Please design the right-hand bracket that ties a robot's touch screen to its column. A left one mirrors it.

Datum: the middle of the glass, z out of the glass, y up it, this bracket on the -x side. The screen leans back 9.3 degrees from the column.

- Screen side: a flat face at z = -29.5, with M4 screws at x = -50, y = ±50. They also clamp the 3 mm chest cover and, behind it, the depth camera's 1.5 mm sheet mount between screen and bracket.
- Column side: the tube's flat side at x = -20. M6 bolts pass through it along x, at (y, z) = (-3.4, -164.7) and (55.8, -155.0).
- Cables to the screen run between the two brackets; keep |x| below 20 free.

A visitor may press the screen with 100 N. On its side edge, 131 mm from the middle, that puts 181 N on the nearer bracket, straight back. Indoors, dry. Fifty a year.

Two flat faces at right angles, 50 pieces a year: that is laser-cut sheet with one bend. I use 2 mm mild steel, zinc plated.

The flange lies behind the chest cover and reaches out to x = -60, which leaves 10 mm beyond the screws' centres. The web lies flat on the column's side and runs back past both bolts. It stays outside |x| = 20, so the cables keep their channel.

The screen's lean needs no second bend. It is taken up in the web's outline, where the two 6.6 mm holes sit at the slant of the column.

The weak place is the web where it meets the column. At 181 N, with the screws 29 mm to one side of it and the sheet 90.6 mm high, the stress is 181 x 29 / 60.4 = 87 MPa, a little over a third of yield.

Behind the flange the web tapers from 124 mm to about 80 at its back end. That keeps metal round both bolts and drops what carries little. The sheet ends at y = 62, so only 2.9 mm is left above the upper bolt's hole; even all 181 N toward that edge would shear it at no more than 181 / (2 x 2.9 x 2) = 16 MPa. The web's corners are rounded by 6 mm, for the hands that feed cables past. The web's outline is cut along x and would leave the flange's two outer corners, at x = -60, square, so they have a 6 mm radius of their own.

The model, in build123d:

```python
"""Screen bracket right."""

from functools import cache
from build123d import *

SPINE_Y = -5  # column and neck
COLUMN = 40
TORSO_WALL = 3
SCREEN_BOLTS = (1060, 1120)
SCREEN_T = 25
SCREEN_AT, SCREEN_LEAN = (0, -167, 1090), 9.3
VESA = 100
BRACKET_T, BRACKET_H, BRACKET_REACH = 2, 124, 60
MOUNT_T = 1.5
CLEAR = {2: 2.4, 3: 3.4, 4: 4.5, 5: 5.5, 6: 6.6, 8: 9, 2.2: 2.5, 2.9: 3.3}  # clearance holes
X = Vector(1, 0, 0)
SIDES = (1, -1)
FAR = 700


def corners(w, h, at=(0, 0)):
    return [(at[0] + a * w / 2, at[1] + b * h / 2) for a in SIDES for b in SIDES]


def spot(frame, point=(0, 0, 0)):
    return (frame * Pos(point)).position


def rod(d, a, b):
    return Solid.make_cylinder(d / 2, (Vector(b) - Vector(a)).length, Plane(a, z_dir=Vector(b) - Vector(a)))


def cut(*shapes):
    add(shapes, mode=Mode.SUBTRACT)


def keep(shape):
    add(shape, mode=Mode.INTERSECT)


def bore(d, points, z=(-FAR, FAR)):
    """Holes along z."""
    cut(*(rod(d, (*p, z[0]), (*p, z[1])) for p in points))


def rounded(points, radius):
    with BuildSketch() as sketch:
        Polygon(*points, align=None)
        if radius:
            fillet(sketch.vertices(), radius)
    return sketch.sketch


def prism(points, radius=0, plane=Plane.XY, span=(-FAR, FAR)):
    return Solid.extrude((plane.offset(span[0]) * rounded(points, radius)).face(), plane.z_dir * (span[1] - span[0]))


def strip(points, t):
    """The section of bent sheet along its middle line."""
    with BuildSketch() as sketch:
        with BuildLine():
            FilletPolyline(*points, radius=1.5 * t)
        trace(line_width=t)
    return sketch.sketch


SCREEN = Pos(SCREEN_AT) * Rot(90 - SCREEN_LEAN, 0, 0)  # z out of the glass, y up it
MOUNT_Z = -SCREEN_T - TORSO_WALL - MOUNT_T / 2
BRACKET_Z = MOUNT_Z - (MOUNT_T + BRACKET_T) / 2


@cache
def make_screen_bracket_left():  # in the screen's frame
    x, z = COLUMN / 2 + BRACKET_T / 2, BRACKET_Z
    bolts = [spot(SCREEN.inverse(), (0, SPINE_Y, height)) for height in SCREEN_BOLTS]
    with BuildPart() as bracket:
        extrude(Plane.XZ * strip([(BRACKET_REACH, z), (x, z), (x, -200)], BRACKET_T), amount=BRACKET_H / 2, both=True)
        keep(prism([(-BRACKET_H / 2, 0), (-BRACKET_H / 2, z - 20), (bolts[0].Y - 14, bolts[0].Z - 12), (BRACKET_H / 2, bolts[1].Z - 12), (BRACKET_H / 2, 0)], 6, Plane.YZ))
        fillet(bracket.edges().filter_by(Axis.Z).group_by(Axis.X)[-1], 6)  # the flange's outer corners
        bore(CLEAR[4], corners(VESA, VESA)[:2])
        cut(*(rod(CLEAR[6], p, p + X * COLUMN) for p in bolts))
    return bracket.part


shape = make_screen_bracket_left()
about = Plane.YZ

with BuildPart() as part:
    add(shape.mirror(about))

result = part.part
```
